Five power devices on the mains side of a server supply give off up to 13 W together. They need a heat sink that stands on the circuit board and stays below 100 °C in 35 °C air, which flows along x. Origin: board top, middle of the sink, y across.

- On the +y face: TO-220 devices at x = -15, -3 and 9. On the -y face: a bridge 22 wide at x = -9 and a TO-220 at x = 14. All are screwed 16.3 above the board; the bridge's top is at 20.5.
- Their M3 screws reach up to 6.1 mm past the device and must not touch a device on the other face.
- The bridge's leads stand 2.3 from its back in 1.6 holes; metal on the board keeps 2.5 from the pads.
- Board screws M3 from below at x = ±14, reaching 7.2.
- Neighbours: insulating film at z = 32.2, transformer at x = 23, capacitor and choke from y = 14, a card at y = -25, chokes 17 high beyond y = -15.
- 50,000 a year.

The devices fill both faces up to z = 20.5, so the cooling surface has to go above them. A shelf at z = 21 clears the bridge by 0.5 and the chokes by 4. It carries nine upright fins, 1.4 thick and 8 high, that run with the air and end at z = 31 under the film.

The section is constant, so it is extruded in aluminium 6063-T6, sawn to 42, drilled and tapped. Its whole surface is about 110 cm², but the devices and the board cover part of it and leave about 98 cm² to the air. At an estimated 20 W/m²K, 13 W gives 66 K, or 101 °C: as drawn, the sink misses its limit by 1 °C. Before it is made it must grow by 6 at the -x end, to a length of 48; the free 112 cm² then give 58 K, or 93 °C. That is a thin margin and must be tested.

The spine is 8.6 thick because the screws of one face end behind devices on the other: 6.1 of reach stops 2.5 mm short of them. At full width the spine would stand only 1.5 from the bridge's lead holes. The lowest 2 mm therefore narrows to a foot 6 wide, 2.8 from the holes. The foot's threads are 8.5 deep for 7.2 of screw.

The part in FreeCAD (millimetres):

```python
"""Primary sink."""

import FreeCAD as App
import Part
from FreeCAD import Vector

HEIGHT = 40.8
SHEET = 0.8
ROOF = HEIGHT - SHEET
M3 = 3
M3_CORE = 2.5
POST_H = 5
BOARD_T = 1.6
BOARD_Z = SHEET + POST_H
DECK = BOARD_Z + BOARD_T
SPINE = 6
FIN = 1.4
FIN_R = 0.5
SINK_H = ROOF - DECK
DEVICE_Z, TAP_DEPTH, DRILL_DEPTH = SINK_H / 2, 8.5, 10.5
COMB_X, COMB_L, COMB_H, COMB_PITCH, COMB_FINS = 77, 42, 31, 4, 9
COMB_SPINE, FOOT_H = 8.6, 2  # the narrower foot keeps 2.5 from the devices' pads
SHELF_Y, SHELF_Z, SHELF_T = -5.5, 21, 2  # the shelf reaches out into the air that passes beside the main transformer
COMB_SCREW_X = (63, 91)
PARTS = {"Q1": 62, "D2": 74, "Q2": 86, "Q3": 91, "D1": 68}  # reference: x


def comb_section():
    """Corners of the primary sink: a foot and a spine under a shelf of upright fins."""
    floor, corners = SHELF_Z + SHELF_T, []
    for y in (SHELF_Y + ((COMB_FINS - 1) / 2 - i) * COMB_PITCH for i in range(COMB_FINS)):
        corners += [(y + FIN / 2, floor), (y + FIN / 2, COMB_H), (y - FIN / 2, COMB_H), (y - FIN / 2, floor)]
    side = [(SPINE / 2, 0), (SPINE / 2, FOOT_H), (COMB_SPINE / 2, FOOT_H), (COMB_SPINE / 2, SHELF_Z)]
    return [*side, (corners[0][0], SHELF_Z), *corners[1:-1], (corners[-1][0], SHELF_Z), *[(-y, z) for y, z in reversed(side)]]


def heat_sink(section, length, spine, across, upright):
    profile = Part.makePolygon([Vector(-length / 2, y, z) for y, z in [*section, section[0]]])
    body = Part.Face(profile).extrude(Vector(length, 0, 0))
    body = body.makeFillet(FIN_R, [e for e in body.Edges if e.BoundBox.XLength > length / 2])
    holes = [Part.makeCylinder(M3 / 2, spine, Vector(x, -spine / 2, DEVICE_Z), Vector(0, 1, 0)) for x in across]
    for x, y in upright:
        holes.append(Part.makeCylinder(M3 / 2, TAP_DEPTH, Vector(x, y, 0)))
        holes.append(Part.makeCylinder(M3_CORE / 2, DRILL_DEPTH, Vector(x, y, 0)))
    return body.cut(holes)


result = heat_sink(
    comb_section(),
    COMB_L,
    COMB_SPINE,
    [x - COMB_X for x in PARTS.values()],
    [(x - COMB_X, 0) for x in COMB_SCREW_X],
)
Part.show(result)
```
